Upper half of a pluggable optical transceiver's body. Millimetres: x back from the port face, y from the middle, z up from the module's lowest point.

1. Cage: y ±9.175, top z 9.8; stop x 68.8; side flaps hold 125 N at x 39.2; keyway x 52.6–70, outside y −7 and above z 7.9.
2. LC plugs: axes y ±3.125, z 5.55; ports 4.69 square; catch x 4.85.
3. Optics, same axes: 2.9 barrels; 4.2 flanges, x 15.9–16.9; boxes 5.3 high, x 19.5–32.5.
4. Board: top z 4.55; 15 wide from x 43.1 to 61, then 12.8, and 16.4 at the card edge behind x 65.45; chips 0.85 high at x 48.5.
5. Lower half: joint z 4.3, 3.2 under the ports; M1.4 screws at x 9.6, y ±6.75 and x 64, y ±7.775.
6. Release strip, 0.4 thick, y ±8.95, slides 1.6 forward; 1.5 springs start at x 13.65, y ±7.8, and push on its tangs at x 20. Ahead of x 12.1 it runs at y ±8.275, with a bridge over the ports at x 5.7–10.5, underside z 11.05. At the back, cams 2.2 high dip to y ±7.85 and end at x 40.85. The pull tab's arms reach in to y ±7.05 and back to x 5.5.
7. Heat leaves through the top; gap pads end 0.8 thick. Case 70 °C; shields radio noise.
8. 30,000 yearly.
9. Shielding: beads 0.5 wide and 0.6 high on the lower half's joint, y ±6.6, then ±8.1 behind x 42.3, squeezed to 0.45; a gasket in front of the flanges, 4.8 high and 1.5 thick, squeezed to 1.25; an absorber strip over the board at the rear wall, 12.2 wide and 1 thick, squeezed to 0.8.

Above the optics the roof can only be 9.8 − (5.55 + 2.65 + 0.8) = 0.8 thick. Hot-chamber die-cast zinc fills that, conducts the heat and shields; nickel plating protects it.

- The port walls, roof and catches and the upper half of the flange groove are in this casting, so the distance from catch to fibre does not depend on the joint.
- The side channels end at x 39.2 in shoulders, 1.5 deep with a 0.25 bevel, and the flaps bear on these.
- A pedestal comes down to z 6.2 over the chips: 4.55 + 0.85 + 0.8 for the pad. Deeper pockets lie on both sides of it.
- Two posts, 1.3 in diameter, stand beside the board's neck and stop it when the connector pulls.
- The stop recess is 17.05 wide, which leaves side walls of 0.65.
- Cored 1.25 pilots let the M1.4 screws form their own threads, so nothing is drilled or tapped.
- The pockets for optics and board have 1.5° of draft.

The model, in FreeCAD:

```python
"""Upper shell."""

import FreeCAD as App
import Part
from FreeCAD import Vector
import math

WIDTH, HEIGHT, LENGTH, BOTTOM = 18.35, 8.5, 73, 1.3
SIDE, TOP, MID, SEAM = WIDTH / 2, BOTTOM + HEIGHT, BOTTOM + HEIGHT / 2, BOTTOM + 3
STOP = LENGTH - 4.2  # meets the cage's stop
SHOULDER, SHOULDER_BEVEL = STOP - 29.6, 0.25  # takes the cage's latch flaps
REAR, LIP, LIP_TOP, THINNEST, THIN, WALL = 65.4, 7.2, 7.9, 0.6, 0.65, 1
KEY_X, KEY_END, KEY_Y = 52.6, 70, -7
LIP_HOLE, LIP_HOLE_PITCH = 2.2, 12.6
NOSE, RAMP, CAP_X, CAP_TOP = 19, 1.8, 10.7, 11.2
CAP_RECESS, RECESS_DEPTH = (12.8, 16.6, 16.5), 0.15
DRAFT, FIT_DRAFT, RUN, PLAY, FIT, LEAD = 1.5, 0.5, 0.15, 0.1, 0.05, 0.3
CARD_T, CARD_Z = 1, BOTTOM + 2.25
CARD_TOP = CARD_Z + CARD_T
WIDE_X, BOARD_W, NECK_X, NECK_W = 43.1, 15, 61, 12.8
POST_D, POST_L, LAND_L, LAND_W = 1.3, 1.7, 1.7, 0.9  # posts key the board, and lands hold its four corners
POST_X, POST_Y = NECK_X + FIT + POST_D / 2, NECK_W / 2 + FIT + POST_D / 2
PORT, PORT_PITCH, CATCH = 4.69, 6.25, 4.85
PORT_END = CATCH + 8.8
PORT_FLOOR = MID - PORT / 2
PORT_ROOF = MID + PORT / 2
LEVER_W, CATCH_GAP, CATCH_LIP, CATCH_TOP, SCOOP_R = 3.6, 2.7, 10.2, 10.9, 3
RAIL_TOP = PORT_ROOF + THIN  # rails a little thicker, so that they fill
CATCH_UNDER = RAIL_TOP + 1.1  # each catch ramps down from its lip to the slot for the plug's ears
PORTS = (PORT_PITCH / 2, -PORT_PITCH / 2)  # transmit, receive
BARREL_D = 2.9
FLANGE_X = 15.9
FLANGE_T = 1
BOX_X = 19.5
BOX_H = 5.3
CHIP_X, CHIP, CHIP_H = 48.5, 4, 0.85
SADDLE_END, ROOM_W, BAY_X, BAY_END = 17.8, 12.6, WIDE_X + LAND_L, NECK_X - LAND_L
GASKET_D = 4.8
GASKET_GAP = 1.25
PAD_T = 1
SQUEEZE = 0.8
ROOF = MID + BOX_H / 2 + PAD_T * SQUEEZE
PEDESTAL = CARD_TOP + CHIP_H + PAD_T * SQUEEZE
PEDESTAL_L = CHIP + 0.6
LEDGE = 0.3
STRIP_W = NECK_W - 2 * LEDGE
STRIP_T = 1
BEAD_W = 0.5
BEAD_GAP = 0.45
BEAD_Y = 6.6
BEAD_OUT = 8.1
BEAD_TURN = WIDE_X - 0.8
SHEET = 0.4
BEND_R = 0.4
STROKE = 1.6
PLATE_Y, ARM_Y, ARM_H, CAM_H = SIDE - THINNEST - PLAY - SHEET / 2, 8.95, 6, 2.2
EAR_X = -1.5
ARM = [(EAR_X, PLATE_Y), (12.1, PLATE_Y), (12.9, ARM_Y), (34, ARM_Y),
       (38.55, 7.85), (40.25, SIDE - SHEET / 2), (40.85, SIDE - SHEET / 2)]  # a ramp under 35 degrees to a flush crest
JOG, JOG_END, DIP, HOLLOW, _, TIP = ARM[1:]
ARM_TOP = MID + ARM_H / 2
SLOT_Y, CHANNEL_Y, HOLLOW_Y = PLATE_Y - SHEET / 2 - PLAY, ARM_Y - SHEET / 2 - PLAY, HOLLOW[1] - SHEET / 2
BRIDGE_X = 5.7
TANG_X = 20
TANG_H = 1.9
SPRING_D = 1.5
SPRING_X = PORT_END
SPRING_Y = 7.8
TANG_FACE = TANG_X - SHEET / 2
POCKET_END = TANG_FACE - STROKE - 3 * PLAY
POCKET_Y = SPRING_Y - SPRING_D / 2 - PLAY
POCKET_H = SPRING_D + 2 * RUN
TAB_W = 18.4
TAB_ARM = 2.15
SNOUT_Y = TAB_W / 2 - TAB_ARM - RUN
SCREW_L = 5.5
PILOT_D = 1.25
CLEAR_D = 1.6
FRONT_SCREW = (9.6, 6.75, 0.4)  # a little further in, to leave a wall beside the thread
REAR_SCREW = (REAR - THINNEST - CLEAR_D / 2, SIDE - THINNEST - CLEAR_D / 2, BOTTOM + PLAY)
SCREWS = [(x, side * y, z) for x, y, z in (FRONT_SCREW, REAR_SCREW) for side in (-1, 1)]


def prism(corners, depth):
    return Part.Face(Part.makePolygon(corners + corners[:1])).extrude(depth)


def across(x0, x1, points):
    """An outline in y and z, extruded from x0 to x1."""
    return prism([Vector(x0, y, z) for y, z in points], Vector(x1 - x0, 0, 0))


def lengthwise(width, points, y=0):
    """An outline in x and z, extruded to a width centred on y."""
    return prism([Vector(x, y + width / 2, z) for x, z in points], Vector(0, -width, 0))


def diamond(u, v, r):
    return [(u + r, v), (u, v + r), (u - r, v), (u, v - r)]


def slot(a, b, r, depth):
    """A round-ended slot between the centres a and b."""
    end = (b - a).normalize() * r
    side = (b - a).cross(depth).normalize() * r
    outline = Part.Wire([
        Part.LineSegment(a + side, b + side).toShape(),
        Part.Arc(b + side, b + end, b - side).toShape(),
        Part.LineSegment(b - side, a - side).toShape(),
        Part.Arc(a - side, a - end, a + side).toShape(),
    ])
    return Part.Face(outline).extrude(depth)


def span(z0, z1, x0, x1, width, at=(0,), r=0):
    """Blocks from x0 to x1, each centred on one of at."""
    blocks = []
    for y in at:
        block = Part.makeBox(x1 - x0, width, z1 - z0, Vector(x0, y - width / 2, z0))
        if r:
            upright = [e for e in block.Edges if abs(e.Vertexes[0].Z - e.Vertexes[1].Z) > 1e-6]
            block = block.makeFillet(r, upright)
        blocks.append(block)
    return Part.makeCompound(blocks)


def flanks(z0, z1, points):
    """An outline from the points on one side, and its mirror image on the other."""
    return Part.makeCompound([
        prism([Vector(x, side * y, z0) for x, y in points], Vector(0, 0, z1 - z0))
        for side in (1, -1)
    ])


def edge_strips(z0, z1, x0, x1, y0, y1=SIDE):
    return span(z0, z1, x0, x1, y1 - y0, ((y0 + y1) / 2, -(y0 + y1) / 2))


def channels():
    """The room that the slider sweeps in both sides of the body."""
    return flanks(0, ARM_TOP + RUN, [
        (0, SNOUT_Y), (BRIDGE_X, SNOUT_Y), (BRIDGE_X, SLOT_Y), (JOG[0] + SHEET, SLOT_Y), (JOG_END[0] + SHEET, CHANNEL_Y),
        (DIP[0] - STROKE - 1, CHANNEL_Y), (HOLLOW[0] - STROKE - LEAD, HOLLOW_Y), (SHOULDER, HOLLOW_Y),
        (SHOULDER, SIDE - SHOULDER_BEVEL), (SHOULDER + SHOULDER_BEVEL, SIDE), (0, SIDE)])


def round_rect(x0, x1, width, r, z):
    """A rectangular wire with round corners."""
    y = width / 2 - r
    centres = [(x1 - r, y), (x0 + r, y), (x0 + r, -y), (x1 - r, -y)]
    arcs = [Part.makeCircle(r, Vector(cx, cy, z), Vector(0, 0, 1), 90 * i, 90 * (i + 1))
            for i, (cx, cy) in enumerate(centres)]
    edges = []
    for arc, following in zip(arcs, arcs[1:] + arcs[:1]):
        edges += [arc, Part.makeLine(arc.Vertexes[-1].Point, following.Vertexes[0].Point)]
    return Part.Wire(edges)


def room(x0, x1, width, z):
    """A drafted pocket from the seam to the height z, with round corners."""
    inset = (z - SEAM) * math.tan(math.radians(DRAFT))
    pocket = Part.makeLoft([
        round_rect(x0, x1, width, 0.8, SEAM),
        round_rect(x0 + inset, x1 - inset, width - 2 * inset, 0.8 - inset, z),
    ], True, True)
    return pocket.makeFillet(0.4, [e for e in pocket.Edges if e.CenterOfMass.z > z - 0.001])


def board_seat():
    """The seat of the board's neck, which flares to the card's shoulders at the rear face."""
    y, r = NECK_W / 2 + RUN, 0.5 - RUN
    bow = r * (1 - math.sqrt(0.5))
    a, b = Vector(NECK_X, -y, SEAM), Vector(REAR - r, -y, SEAM)
    c, d = Vector(REAR, -y - r, SEAM), Vector(REAR, y + r, SEAM)
    e, f = Vector(REAR - r, y, SEAM), Vector(NECK_X, y, SEAM)
    outline = Part.Wire([
        Part.LineSegment(a, b).toShape(),
        Part.Arc(b, Vector(REAR - bow, -y - bow, SEAM), c).toShape(),
        Part.LineSegment(c, d).toShape(),
        Part.Arc(d, Vector(REAR - bow, y + bow, SEAM), e).toShape(),
        Part.LineSegment(e, f).toShape(),
        Part.LineSegment(f, a).toShape(),
    ])
    return Part.Face(outline).extrude(Vector(0, 0, BEAD_GAP))


def optics_seats():
    """Half-round seats for both barrels, and the groove for their flanges and the gasket, with a lead-in along its front edge."""
    groove_x, seat_r = FLANGE_X - GASKET_GAP, (BARREL_D + FIT) / 2
    groove_w = PORT_PITCH + GASKET_D
    along = Vector(1, 0, 0)
    groove = slot(Vector(groove_x, -PORT_PITCH / 2, MID), Vector(groove_x, PORT_PITCH / 2, MID),
                  GASKET_D / 2, along * (GASKET_GAP + FLANGE_T))
    seats = []
    for y in PORTS:
        seats.append(Part.makeCylinder(seat_r, BOX_X - PORT_END, Vector(PORT_END - 1, y, MID), along))
        seats.append(Part.makeCone(seat_r, seat_r + LEAD, LEAD, Vector(groove_x - LEAD, y, MID), along))
    seats.append(lengthwise(groove_w - PLAY, diamond(groove_x, MID, LEAD + PLAY)))
    return groove.multiFuse(seats)


shell = lengthwise(WIDTH, [
    (0, PORT_FLOOR), (PORT_END, PORT_FLOOR), (PORT_END, SEAM), (REAR, SEAM), (REAR, LIP), (LENGTH, LIP),
    (LENGTH, TOP), (NOSE, TOP), (NOSE - RAMP, CAP_TOP), (CAP_X, CAP_TOP), (CAP_X, CATCH_TOP),
    (0, CATCH_TOP)])
scoop_z = RAIL_TOP + FIT + SCOOP_R
shell = shell.cut(slot(Vector(0.3 - 2 * SCOOP_R, SIDE, scoop_z), Vector(0.3, SIDE, scoop_z),
                       SCOOP_R, Vector(0, -WIDTH, 0)))

# Side channels, the notches for the cams, and the nose under the bridge
shell = shell.cut(channels())
shell = shell.cut(edge_strips(SEAM, SEAM + CAM_H + 2 * RUN, SHOULDER, TIP[0] + 2 * PLAY, HOLLOW_Y))
shell = shell.cut(flanks(ARM_TOP, ARM_TOP + CAP_TOP, [
    (0, SNOUT_Y), (BRIDGE_X, SNOUT_Y), (BRIDGE_X, SLOT_Y), (CAP_X, SLOT_Y), (CAP_X + SIDE - SLOT_Y, SIDE), (0, SIDE)]))
for y in (SLOT_Y, -SLOT_Y):  # room for the bridge's bends
    shell = shell.cut(across(BRIDGE_X, CAP_X, diamond(y, CATCH_TOP, BEND_R)))

# Spring pockets, and taller slots in which the tangs run free
shell = shell.cut(edge_strips(SEAM, MID + POCKET_H / 2, SPRING_X, TANG_FACE, POCKET_Y))
shell = shell.cut(edge_strips(SEAM, MID + TANG_H / 2 + RUN + PLAY, POCKET_END, TANG_FACE + SHEET + 2 * PLAY, POCKET_Y))

# LC ports: bores, lever slots between the rails, catches, and the wells behind them
bore_end, bore_y = PORT_END + FIT, (PORT + 0.08) / 2
inset = PORT * math.tan(math.radians(FIT_DRAFT))
for y in PORTS:
    bore = Part.makeWedge(-1, 0, -bore_y, inset - bore_y, inset - 1,
                          bore_end, PORT, bore_y, bore_y - inset, bore_end - inset)
    bore.rotate(Vector(0, 0, 0), Vector(1, 0, 0), 90)
    bore.translate(Vector(0, y, PORT_FLOOR))
    shell = shell.cut(bore)
shell = shell.cut(span(PORT_ROOF, CATCH_UNDER, -1, PORT_END, LEVER_W, PORTS))
rail = [(LEVER_W / 2, RAIL_TOP), (PORT / 2, RAIL_TOP + 0.1)]
catch = [(PORT / 2, CATCH_UNDER), (CATCH_GAP / 2, CATCH_UNDER), (CATCH_GAP / 2, CAP_TOP)]
for x0, x1, wall in ((0, CATCH, rail + catch), (CATCH, CAP_X, rail + [(PORT / 2 + 0.3, CAP_TOP)])):
    for y in PORTS:
        outline = [(y + v, z) for v, z in wall] + [(y - v, z) for v, z in reversed(wall)]
        shell = shell.cut(across(x0, x1, outline))
for y in PORTS:
    shell = shell.cut(lengthwise(PORT, [
        (0, CATCH_UNDER), (CATCH - LEAD, CATCH_UNDER), (SCOOP_R, CATCH_LIP), (0, CATCH_LIP)], y))

# Room for optics and board, with a heat pedestal over the chips
shell = shell.cut(room(SADDLE_END, CHIP_X - PEDESTAL_L / 2, ROOM_W, ROOF))
shell = shell.cut(room(CHIP_X + PEDESTAL_L / 2, REAR - WALL, ROOM_W, ROOF))
shell = shell.cut(room(BAY_X, BAY_END, BOARD_W, PEDESTAL))
shell = shell.cut(span(SEAM, MID, PORT_END, SADDLE_END + 1, ROOM_W))
shell = shell.cut(optics_seats())

# Rebates for the seam gaskets, the board and the card strip; lands over the board's corners, and posts in its notches
shell = shell.cut(board_seat())
shell = shell.cut(span(SEAM, SEAM + BEAD_GAP, PORT_END, WIDE_X, 2 * (BEAD_Y + RUN) + BEAD_W))
shell = shell.cut(span(SEAM, SEAM + BEAD_GAP, BEAD_TURN - BEAD_W / 2 - RUN, POST_X,
                       2 * (BEAD_OUT + RUN) + BEAD_W, r=LEAD))
shell = shell.cut(span(CARD_TOP, CARD_TOP + STRIP_T * SQUEEZE, REAR - 2 * WALL, REAR, STRIP_W + 2 * PLAY))
for x in (WIDE_X, BAY_END):
    shell = shell.fuse(edge_strips(CARD_TOP + FIT, SEAM + BEAD_GAP, x + PLAY, x + LAND_L - PLAY,
                                   BOARD_W / 2 - LAND_W, BOARD_W / 2))
post_z = SEAM + BEAD_GAP - POST_L
for y in (POST_Y, -POST_Y):
    tip = Part.makeCone(POST_D / 2 - LEAD, POST_D / 2, LEAD, Vector(POST_X, y, post_z))
    post = Part.makeCylinder(POST_D / 2, POST_L - LEAD, Vector(POST_X, y, post_z + LEAD))
    shell = shell.fuse(post.fuse(tip))

# Stop recess, keyway, holes in the lip, recess in the cap
shell = shell.cut(span(LIP_TOP, TOP, STOP, LENGTH, WIDTH - 2 * THIN))
shell = shell.cut(span(LIP_TOP, TOP, KEY_X, KEY_END, SIDE + KEY_Y, ((KEY_Y - SIDE) / 2,)))
shell = shell.cut(span(LIP, LIP_TOP, STOP + FIT, STOP + FIT + LIP_HOLE, LIP_HOLE,
                       (LIP_HOLE_PITCH / 2, -LIP_HOLE_PITCH / 2), r=0.5))
shell = shell.cut(span(CAP_TOP - RECESS_DEPTH, CAP_TOP, *CAP_RECESS, r=0.5))

# Cored pilots, in which the screws form their threads
for x, y, z in SCREWS:
    shell = shell.cut(Part.makeCylinder(PILOT_D / 2, SCREW_L + LEAD, Vector(x, y, z)))

result = shell.removeSplitter()
Part.show(result)
```
